Three uprights hold up the rear of a robot cell's welded steel upper frame, from the deck surface to the underside of a 40 mm square header 687 mm above it. Heights are from the deck: horizontal sills 40 mm square meet the uprights centred at 130 mm, a bolted lug 4 mm thick meets the front of each foot, and the rear wall sheet lies against the back, flush with the header, with M4 screws at 50, 360 and 660 mm. The middle upright has 164 mm between two window panes. Roof, fan unit, counterweights and the frame's top are taken as 150 kg, or 1,470 N, which one upright should bear alone; 120 are needed a year, in a place wiped with ethanol.

Strength hardly matters for this post: 1,470 N on its weakest section of about 532 mm² is 2.8 MPa. Its neighbours and its threads decide the section.

It is 40 x 40 mm S235 tube with a 4 mm wall. At 40 mm it matches the header and sills, so the rear faces line up for the wall sheet and the sills meet it on a full face. In the middle position it leaves 62 mm to the window pane on each side.

The rear face has three M4 threads, at 50, 360 and 660 mm. The 4 mm wall gives them one diameter of engagement, so the wall sheet needs no nuts or inserts. The holes go through that one wall only.

The tube is sawn square to 687 mm, drilled and tapped, then welded to header, sills and lug and powder coated with the frame. All three posts are identical.

The model, in OpenSCAD:

```openscad
// Rear post, drawn in the left one's place in the cell. The origin is on the floor,
// under the cell's front left corner; y runs to the rear, and the deck is at z = 900.

$fn = 96;

D = 1230;
H = 1630;
T = 1.5;  // sheet thickness of the rear wall and the roof
CORNER = 95;
Z_DECK = 900;
TUBE = 40;
WALL = 4;  // the wall holds 1 d of M4
HALF = TUBE / 2;
Y_REAR = D - T - HALF;
Z_ROOF = H - 2 * T;
Z_RAIL = Z_ROOF - TUBE;
X_POST = CORNER - HALF;
REAR_WALL_ZS = [950, 1260, 1560];  // screws of the rear wall
SCREW_HOLE = 4;
SQUARE = [TUBE, TUBE];
POST_H = Z_RAIL - Z_DECK;
eps = 0.01;

module rounded_rectangle(size, r) {
    offset(r = r)
        square([size[0] - 2 * r, size[1] - 2 * r], center = true);
}

// A hole from the back, towards the front.
module drill(d, depth = 18) {
    rotate([90, 0, 0])
        cylinder(d = d, h = depth);
}

// A length of rectangular tube.
module member(length, size) {
    difference() {
        linear_extrude(length)
            rounded_rectangle(size, 1.5 * WALL);
        translate([0, 0, -eps])
            linear_extrude(length + 2 * eps)
                rounded_rectangle([for (side = size) side - 2 * WALL], WALL / 2);
    }
}

difference() {
    translate([X_POST, Y_REAR, Z_DECK])
        member(POST_H, SQUARE);
    for (z = REAR_WALL_ZS)
        translate([X_POST, D, z])
            drill(SCREW_HOLE);
}
```
